On the inside of a cabinet door, one piece has to work two interlocks. Measure from the axis of a 6.5 mm release stud, left and right as seen from the front, with depths behind the door's inner face. A catch finger, 3 mm thick, stands 15 to 18 mm deep; its top is 5 mm below the axis with the switch off and about 3 mm above it when on, and must then hold the door, also if the door is shut onto a raised finger. A sprung tab, 17 to 27 mm below the axis and 38.5 mm deep, must be pushed to 47.5 mm by the shut door. Both can be reached 40 mm right of the axis. The stud's arm reaches past there close behind the door, 2.4 to 4.7 mm deep, and at rest runs from 4.5 mm below the axis to 3 mm above it. It swings down 19 degrees and needs stops, and its return spring, 10 mm in diameter, needs an upper seat 18 mm left, 22 up and 11 deep. Take a 150 N tug on the door. 3,000 a year.

Finger and tab can both be reached in one plane, so a single flange, bent up 40 mm to the right of the stud, carries two jaws. It is laser-cut from 1.9 mm DC01, welded to the door and coated with it.

The upper jaw has a barb at 22 mm depth whose edge lies 3 mm below the axis. It clears the lowered finger by 2 mm and overlaps the raised one by about 6. Behind the barb the edge slopes away to 42 mm, so a door shut onto a raised finger pushes it down and latches. The 150 N tug loads this jaw edgewise, where it is stiff.

The lower jaw is plain and 47.5 mm long, which pushes the tab back by 9 mm. A window at the flange's root lets the stud's arm through, and its two ends are the arm's stops. A short second leg ends in a tongue that holds the spring. The stud's hole also takes a pin that locates the hook for welding.

CAD program (FreeCAD, mm):

```python
"""Door hook."""

import math
import FreeCAD as App
import Part
from FreeCAD import Vector

GA11 = 3.04
GA14 = 1.9
GA16 = 1.52
FRONT = 188
STUD_D = 6.5
HANDLE_X, SHAFT_Z = 142, 276
ESC_RIM = 6.5
SHAFT_H = 38
CRANK_X = HANDLE_X + GA11 / 2
BOLT_BACK = 110
BOLT_DROP = 2
BOLT_TAB = 37
BOLT_PUSH = 9
SPRING_D = 10
SPRING_L = 25
TONGUE = (4, 6)
HOOK_X, HOOK_REACH, HOOK_BARB, HOOK_DROP = 40, 22, 9, 3  # from the stud's axis; the barb passes the finger before the tab frees the switch to be turned on
DEFEAT_TURN, DEFEAT_TONGUE, DEFEAT_SEAT = 19, (-4.5, 3), Vector(-18, -3, -11)  # edges of the stud's arm, lower seat of its spring


def polar(radius, angle):
    return radius * math.cos(math.radians(angle)), radius * math.sin(math.radians(angle))


def folded(start, bend, bottom, y, t):
    """Section of sheet with its top at z = 0, bent down about its middle line at x = bend, with inner radius t."""
    side = 1 if bend > start else -1
    centre = Vector(bend - side * 1.5 * t, y, -2 * t)

    def at(radius, angle):
        x, z = polar(radius, angle)
        return centre + Vector(side * x, 0, z)

    inner, outer = bend - side * t / 2, bend + side * t / 2
    return Part.Face(Part.Wire([
        Part.makeLine(Vector(start, y, 0), at(2 * t, 90)),
        Part.Arc(at(2 * t, 90), at(2 * t, 45), at(2 * t, 0)).toShape(),
        Part.makeLine(at(2 * t, 0), Vector(outer, y, bottom)),
        Part.makeLine(Vector(outer, y, bottom), Vector(inner, y, bottom)),
        Part.makeLine(Vector(inner, y, bottom), at(t, 0)),
        Part.Arc(at(t, 0), at(t, 45), at(t, 90)).toShape(),
        Part.makeLine(at(t, 90), Vector(start, y, -t)),
        Part.makeLine(Vector(start, y, -t), Vector(start, y, 0)),
    ]))


def tongue(t):
    """Stands in the end of a spring, whose seat is the origin."""
    plate = Part.makeBox(t, 2 * TONGUE[1], TONGUE[0], Vector(-t / 2, -TONGUE[1], -TONGUE[0] / 2))
    return plate.makeFillet(1.5, [e for e in plate.Edges if abs(e.Length - t) < 1e-6])


SHAFT = Vector(CRANK_X, -FRONT - GA16 - SHAFT_H, SHAFT_Z)
BOLT = SHAFT + Vector(0, BOLT_BACK, -BOLT_DROP)

# The upper jaw hooks behind the catch's finger, and its ramp passes a raised one; the lower jaw pushes the sprung tab back.
# The stud's arm swings between their roots, and the short leg seats its spring
t, low, high, root, barb, tip = GA14, -31, 30, -8, -HOOK_DROP, -HOOK_REACH - 20
push = -FRONT - ESC_RIM - (BOLT.y - BOLT_TAB - GA11 / 2 + BOLT_PUSH)
(under, rest), (run, rise), seat = DEFEAT_TONGUE, polar(1, DEFEAT_TURN), DEFEAT_SEAT + Vector(0, SPRING_L, 0)
stop = (under - (HOOK_X + t / 2) * rise) / run

hook = folded(-10, HOOK_X, push, high, t).extrude(Vector(0, low - high, 0))
outline = [(high, 0), (low, 0), (low, push), (stop, push), (stop, root), (barb + HOOK_BARB, root), (barb + HOOK_BARB, -HOOK_REACH),
           (barb, -HOOK_REACH), (barb, -HOOK_REACH - 4), (barb + HOOK_BARB + 1, tip), (high / 2, tip), (high, root), (high, 0)]
profile = Part.Face(Part.makePolygon([Vector(-2 * HOOK_X, y, z) for y, z in outline]))
hook = hook.common(profile.extrude(Vector(4 * HOOK_X, 0, 0))).removeSplitter()

# corners of the jaws, across the sheet
corners = [e for e in hook.Edges if abs(e.Length - t) < 1e-6 and push - 1 < e.CenterOfMass.z < root - 1]
hook = hook.makeFillet(1.5, corners)
hook = hook.cut(Part.makeBox(4 * t, rest - stop, -root, Vector(HOOK_X - 3 * t, stop, root)))

leg = folded(0, seat.x, seat.z - SPRING_D / 2 - 1, high, t).extrude(Vector(0, seat.y - high, 0))
hook = hook.fuse(leg).removeSplitter()
hook = hook.fuse(tongue(t).translated(seat)).removeSplitter()

# a pin through this hole and the door's locates it for welding
hook = hook.cut(Part.makeCylinder(STUD_D / 2 + 0.15, t + 2, Vector(0, 0, -t - 1)))

result = hook.removeSplitter()
Part.show(result)
```
